- Carries the spinning bell of a drone's rotor motor in two bearings, at up to 3,200 rpm.
- Datum: the bell's top face; distances run down from it.
- Bell: bore 5.97 mm, from 0 to 11 mm.
- Bearings 6 x 15 x 5 mm, at 12.5 to 17.5 and 26 to 31 mm. Their inner rings must slide on.
- A wave spring between bell and upper bearing needs 1.5 mm of height to give 16 N.
- A washer of 3.2 mm bore and 9 mm outside closes the assembly under the lower bearing.
- Above the bell, the rotor hub has a 10 mm bore, 8.6 mm deep, to be centred on the axis.
- Thrust: 38 N upward, from the rotor through the bell. Torque goes from bell to rotor directly.
- Outdoors, unsealed. 480 a year.

The shaft takes thrust and side load but no torque, so a plain 6 mm journal is enough. Stainless 303 turns well and resists rain in an open motor.

The journal is 5.99 mm. That presses into the bell with 0.02 mm of interference and still lets the bearings slide.

A head 9.96 mm across and 2.5 mm high sits on the bell. Thrust pushes the bell against it, so the press fit isn't relied on to hold 38 N. The same head centres the rotor hub.

At the lower end an M3 thread, 6.5 mm deep, takes a screw that clamps the washer. Its core sees thrust and spring together, about (38 + 16) / 5 = 11 MPa.

From the head's underside to the lower end is 31 mm, level with the lower bearing's face. This length sets the spring's 1.5 mm, so both faces are held to 0.05 mm.

CAD program (build123d, mm):

```python
"""Motor shaft. z runs up, and the bell's top face is at z = 35."""

from build123d import *

PITCH = {2: 0.4, 2.5: 0.45, 3: 0.5, 4: 0.7, 10: 1}  # metric threads; M10 is the fine one
BOSS_TOP = 35
BEARING_Z = (4, 17.5)
BEARING_696 = (6, 15, 5)
BEARING_SLIDE = 0.01
SHAFT_HEAD = 10
FLIP = Rot(180, 0, 0)


def on(frames, spots, z=0, turn=Location()):
    """The places at these spots and this height in each of the frames."""
    return [frame * Pos(x, y, z) * turn for frame in frames for x, y in spots]


def turned(outside, inside=None):
    """The half section of a round piece, from (radius, z) points that rise along its outside and along its bore."""
    inside = inside or [(0, outside[0][1]), (0, outside[-1][1])]
    return Face(Wire.make_polygon([(r, 0, z) for r, z in outside + inside[::-1]]))


def tapped(d, depth):
    """A blind thread down from the present places, with its core hole two pitches deeper and the drill's point."""
    core, floor = (d - PITCH[d]) / 2, -depth - 2 * PITCH[d]
    add(Solid.revolve(turned([(core, floor), (core, -depth), (d / 2, -depth), (d / 2, 0)], [(0, floor - 0.6 * core), (0, 0)]), 360, Axis.Z), mode=Mode.SUBTRACT)


def at_height(spots, z, turn=Location()):
    return Locations(*on([Location()], spots, z, turn))


SHAFT_R = (BEARING_696[0] - BEARING_SLIDE) / 2
SHAFT_OUTSIDE = [(SHAFT_R - 0.3, BEARING_Z[0]), (SHAFT_R, BEARING_Z[0] + 0.5), (SHAFT_R, BOSS_TOP), (SHAFT_HEAD / 2 - 0.02, BOSS_TOP), (SHAFT_HEAD / 2 - 0.02, BOSS_TOP + 2), (SHAFT_HEAD / 2 - 0.5, BOSS_TOP + 2.5)]
SHAFT_THREAD = 6.5

with BuildPart() as shaft:
    revolve(turned(SHAFT_OUTSIDE), Axis.Z)
    with at_height([(0, 0)], BEARING_Z[0], FLIP):
        tapped(3, SHAFT_THREAD)

result = shaft.part
```
